Lead note on the large bevel gear of a toy car's rear axle. It is driven at 90° by a glass-filled pinion of 14 teeth, module 1, 25° pressure angle, and must turn 1.86 times slower. It also closes the differential's cage.

Datum is the common apex, z along the axle. The cage ends at z = 7.7. Its room is 15.99 mm across there, with flats 7.14 mm from the axis. Its rim is two half rings of 8.97 mm outer radius, starting 3.6 mm either side of the y axis. On the y axis two latches, 5 mm wide, outer face at 8.4 mm, catch at z = 9.65. A 2 × 16 mm pin lies along x at z = 0 in slots open toward you, and must be kept down. Two planet gears turn on it, with their backs 7 mm from the axis. A side gear has its back at z = 5.9 and a 6.4 mm hub. A frame bearing faces you at z = 15.

At stall you pass on 0.52 N m, with about 19 N of thrust toward that bearing. It runs dry. 5,000 a year.

14 × 1.86 gives 26 teeth. At stall they carry 0.52 N m at a mean radius of 11.5 mm, about 45 N. With a 3.5 mm face I estimate 39 MPa at the roots, to be tested. Acetal runs well dry against nylon, though the pinion's glass fibres will wear it faster, and a precision injection mould makes teeth and lid in one shot.

The teeth form a ring outside the cage, so the middle is free to be the lid. A spigot enters the cage's room with about 0.05 mm of clearance and centres the gear; its face at z = 5.95 also backs the side gear. The cage's half rings stand in two pockets, whose ends, with 0.05 mm of play, pass on the torque, so that the latches only hold the lid shut. They come through two windows 5.3 mm wide and catch on the back at z = 9.6. Windows of 5.1 mm would leave the latches the same 0.05 mm a side, and so a share of the torque; 5.3 mm gives them 0.15 mm a side, and leaves 0.9 mm of wall to the pockets.

Two fingers, 1.1 × 2 mm, reach down the slots to 0.05 mm above the pin. A 9.6 mm hub ends at z = 14.9 and takes the thrust on the bearing's face.

CAD program (CadQuery, mm):

```python
"""Crown gear. The lid of the cage. The two halves of the cage's rim stand in its two pockets, whose ends drive them; two fingers hold the planets' pin down,
and the latches pass through two windows."""

from math import acos, asin, atan, cos, hypot, pi, radians, sin, tan
import cadquery as cq

GRID = 15
DRAFT = 0.6  # degrees
PLAY = 0.2
CROWN_TEETH, PINION_TEETH, FINAL_MODULE, FINAL_FACE = 26, 14, 1, 3.5
PRESSURE_ANGLE, ADDENDUM, DEDENDUM, BACKLASH = 25, 1, 1.2, 0.16  # degrees, and parts of the module
CROWN_FACE = 7.7
CROWN_BACK = 9.6
SIDE_BACK = 5.9
PLANET_BACK = 7
SIDE_SEAT = SIDE_BACK + 0.05
CAGE_RIM_R = 8.97
CAGE_ROOM_R = 7.85
CAGE_HUB_D, SIDE_HUB_D, DIFF_END = 9.6, 6.4, GRID - PLAY / 2
LATCH_W = 5
LATCH_OUT = 8.4
LATCH_SLIT = 1.1
LATCH_BARB = 0.5
CROSS_PIN_D, CROSS_PIN_L = 2, 16  # ISO 2338 dowel


def level(z):
    return cq.Workplane("XY", origin=(0, 0, z))


def polar(r, angle):
    return r * cos(angle), r * sin(angle)


def turned(*outline):
    """A body of revolution about z through points (radius, height)."""
    return cq.Workplane("XZ").polyline(outline).close().revolve(360, (0, 0, 0), (0, 1, 0))


def toothed_outline(z, teeth, flank):
    """Teeth round the z axis, one of them on +x; flank gives three points (radius, half angle) from foot to tip."""
    step = 2 * pi / teeth
    root, foot = flank[0]
    outline = level(z).moveTo(*polar(root, -foot))
    for k in range(teeth):
        mid = k * step
        rising, falling = ([polar(r, mid + way * a) for r, a in flank] for way in (-1, 1))
        outline = (
            outline.threePointArc(rising[1], rising[2])
            .lineTo(*falling[2])
            .threePointArc(falling[1], falling[0])
        )
        if k < teeth - 1:
            outline = outline.lineTo(*polar(root, mid + step - foot))
    return outline.close().val()


def bevel(module, teeth, mate, face, back):
    """A straight bevel gear: its apex is the origin, and its back lies at z = back."""
    cone, reach = atan(teeth / mate), module * hypot(teeth, mate) / 2
    base = asin(sin(cone) * cos(radians(PRESSURE_ANGLE)))
    root, tip = cone - atan(DEDENDUM * module / reach), cone + atan(ADDENDUM * module / reach)
    involute = lambda a: acos(min(1, cos(a) / cos(base))) / sin(base) - acos(min(1, tan(base) / tan(a)))
    half = (pi - BACKLASH) / (2 * teeth) + involute(cone)
    toe = lambda a: polar((reach - face) / cos(a - cone), pi / 2 - a)
    foot, peak = toe(root), toe(tip + 0.02)
    outside = module * (teeth / 2 + ADDENDUM * cos(cone))
    outlines = [
        toothed_outline(h, teeth, [(h * tan(a), half - involute(a)) for a in (root, cone, tip)])
        for h in (peak[1] - 0.2, back + 0.2)
    ]
    blank = turned((0, foot[1]), (foot[0] - 0.1, foot[1]), peak, (outside, peak[1]), (outside, back), (0, back))
    return cq.Workplane(obj=cq.Solid.makeLoft(outlines, True)).intersect(blank)


def journal_bore():
    """The seat of a side gear's hub, drafted like the hub."""
    r, face = (SIDE_HUB_D + PLAY) / 2, SIDE_SEAT
    return turned((0, face), (r + 0.3, face), (r + 0.03, face + 0.3), (r - 0.07, DIFF_END), (0, DIFF_END))


def cage_section(grown=0):
    """The room in the cage: a circle with four flats, two for the planets' backs and two behind the latches."""
    return (
        cq.Sketch()
        .circle(CAGE_ROOM_R + grown)
        .rect(2 * (PLANET_BACK + grown), 2 * (PLANET_BACK + grown), mode="i")
    )


crown = bevel(FINAL_MODULE, CROWN_TEETH, PINION_TEETH, FINAL_FACE, CROWN_BACK)
crown = crown.union(level(SIDE_SEAT).placeSketch(cage_section(0.08)).extrude(CROWN_FACE - SIDE_SEAT))

pockets = (
    level(0)
    .circle(CAGE_RIM_R + 0.07)
    .extrude(CROWN_FACE)
    .cut(level(0).placeSketch(cage_section(0.08)).extrude(CROWN_FACE))
    .cut(level(0).rect(LATCH_W + 2 * LATCH_SLIT - 0.1, 2 * GRID).extrude(CROWN_FACE))
)
crown = crown.cut(pockets)

fingers = (
    level(CROWN_FACE)
    .rarray(CROSS_PIN_L / 2 + PLANET_BACK + 0.1, 1, 2, 1)
    .rect(CROSS_PIN_L / 2 - PLANET_BACK + 0.1, CROSS_PIN_D)
    .extrude(CROSS_PIN_D / 2 + 0.05 - CROWN_FACE, taper=DRAFT)
)
crown = crown.union(fingers)

hub = turned((0, CROWN_BACK), (CAGE_HUB_D / 2, CROWN_BACK), (CAGE_HUB_D / 2 - 0.1, DIFF_END), (0, DIFF_END))
crown = crown.union(hub).cut(journal_bore())

window = LATCH_OUT - PLANET_BACK + LATCH_BARB + PLAY
windows = (
    level(0)
    .rarray(1, 2 * LATCH_OUT + 0.1 - window, 1, 2)
    .rect(LATCH_W + 0.3, window)  # wide enough that the pockets' ends bear first, and the latches carry no torque
    .extrude(CROWN_BACK)
)
crown = crown.cut(windows)

result = crown
```
